The outer end of a sealed, greased wheel drive: it turns with the wheel, carries the outer bearing and takes the wheel's screws. Heights run outward from the outer face of the drive's ring gear.

- Ring gear: 83.9 mm across. Six M3 screws on a 77 mm circle pass through this part and the gear into the drum behind, each with a 6 mm sealing washer under its head.
- A rubber band round the gear must be squeezed by an edge at −1.5 mm, 87 mm across.
- Bearing 6801 (21 mm outside, 5 wide) from 5 to 10 mm. A spring pushes it outward.
- Lip seal 19 mm outside, 3 wide, on a fixed 12 mm stub, outside the bearing.
- Fixed carrier inside: 50 mm across, up to 4 mm.
- Wheel: seats at 12 mm, bored 24 mm and 2.5 mm thick there, with four M4 screws on a 32 mm circle. Locking compound on these also seals their threads, which open into the grease.
- Loads: 60 N from the wheel, 5 N·m peak.
- 150,000 a year.

Gear, bearing, seal and wheel all have to run true to one axis. A die-casting gives the shape cheaply, and the seats for gear, bearing and seal are then bored in one chucking, so they share that axis.

- **Gear seat:** 84 mm across and 1.2 mm deep, over the gear's edge. The lip beyond it ends at −1.5 mm and squeezes the band.
- **Bearing seat:** 20.99 mm, a light press. A shoulder at 10 mm, bored 19 mm, stops the outer ring against the spring. The same bore runs on outward and holds the seal.
- **Wheel seat:** a spigot 23.8 mm across and 2.3 mm high centres the wheel and surrounds the seal.
- **Screw bosses:** four, rising from a 3 mm plate to the seat, with M4 threads through 7 mm of metal. At 5 N·m each screw's joint carries 5 / (4 × 0.016) = 78 N.
- **Inside:** the plate's face is at 5 mm, 1 mm clear of the fixed carrier.

CAD program (build123d, mm):

```python
"""Hub cap. The hub's outer half, to which the wheel is screwed. Its spigot centres the wheel and holds a lip seal. z runs outward, and the ring gear's outer face, from which the brief counts heights, is at z = 70."""

import math
from build123d import *

THICK = 3
DRAFT = 1
SMALL, MEDIUM, LARGE = 2.9, 3.5, 4.2  # thread-forming screws
CLEAR = {SMALL: 3.3, MEDIUM: 4, LARGE: 4.7, 3: 3.4, 4: 4.5, 5: 5.5}
BEARINGS = {"686": (6, 13, 5), "696": (6, 15, 5), "6801": (12, 21, 5), "6902": (15, 28, 7), "6804": (20, 32, 7)}  # ISO 15: bore, outside, width


def polar(r, angle, x=0, y=0):
    return (x + r * math.cos(math.radians(angle)), y + r * math.sin(math.radians(angle)))


def circled(r, count, start=0, x=0, y=0):
    return [polar(r, start + 360 * k / count, x, y) for k in range(count)]


HUB_LONG, HUB_R, HUB_BOLT_R, HUB_BOLTS, WHEEL_BOLT_R, WHEEL_BOLTS = 82, 43.5, 38.5, 6, 16, 4
RING_Z = 60
RING_W = 10
RING_R = 42
CAP_SEAL = (12, 19, 3)
WHEEL_PILOT_R = 12
WHEEL_PILOT_H = 2.3
STUB_Z = 75
SEAT_FIT = 0.004


def outline(points):
    """A flat face through (u, v) or (u, v, corner radius)."""
    face = Face(Wire.make_polygon([p[:2] for p in points]))
    for u, v, radius in (p for p in points if len(p) > 2):
        face = face.fillet_2d(radius, [face.vertices().sort_by_distance((u, v, 0))[0]])
    return face if face.normal_at().Z > 0 else -face


def turned(points):
    """A solid of revolution about z through (r, z)."""
    return Solid.revolve(Plane.XZ * outline(points), 360, Axis.Z)


def peg(d, z0, z1, at=(0, 0), draft=DRAFT):
    """A round peg or core pin, d across at its tip z1 and wider toward its root z0."""
    root = d / 2 + abs(z1 - z0) * math.tan(math.radians(draft))
    return Pos(*at) * turned([(0, z0), (root, z0), (d / 2, z1), (0, z1)])


DRUM_SEAT_R, CAP_SEAT_R = (BEARINGS[code][1] / 2 - SEAT_FIT for code in ("6902", "6801"))
CAP_SEAT = [(RING_R - 6.4, RING_Z + RING_W), (RING_R, RING_Z + RING_W), (RING_R, RING_Z + RING_W - 1.2), (RING_R + 0.3, RING_Z + RING_W - 1.5), (HUB_R, RING_Z + RING_W - 1.5)]
CAP_BORE = [(CAP_SEAL[1] / 2, HUB_LONG + WHEEL_PILOT_H), (CAP_SEAL[1] / 2, STUB_Z + BEARINGS["6801"][2]), (CAP_SEAT_R, STUB_Z + BEARINGS["6801"][2]), (CAP_SEAT_R, STUB_Z + 0.3), (CAP_SEAT_R + 0.3, STUB_Z)]

with BuildPart() as cap:
    with BuildSketch(Plane.XZ):
        add(outline([*CAP_BORE, (29, STUB_Z, 2), *CAP_SEAT, (HUB_R - 0.2, STUB_Z, 0.8), (35.4, STUB_Z), (31, STUB_Z + THICK, 2), (13.8, STUB_Z + THICK), (13.5, HUB_LONG),
                     (WHEEL_PILOT_R - 0.1, HUB_LONG), (WHEEL_PILOT_R - 0.2, HUB_LONG + WHEEL_PILOT_H - 0.4), (WHEEL_PILOT_R - 0.6, HUB_LONG + WHEEL_PILOT_H)]))
    revolve(axis=Axis.Z)
    add([peg(8, STUB_Z + 1, HUB_LONG, p, 3) for p in circled(WHEEL_BOLT_R, WHEEL_BOLTS)])
    with Locations((0, 0, HUB_LONG)):
        with PolarLocations(WHEEL_BOLT_R, WHEEL_BOLTS):
            Hole(4 / 2, HUB_LONG - STUB_Z)
        with PolarLocations(HUB_BOLT_R, HUB_BOLTS):
            Hole(CLEAR[3] / 2, HUB_LONG - RING_Z)

result = cap.part
```
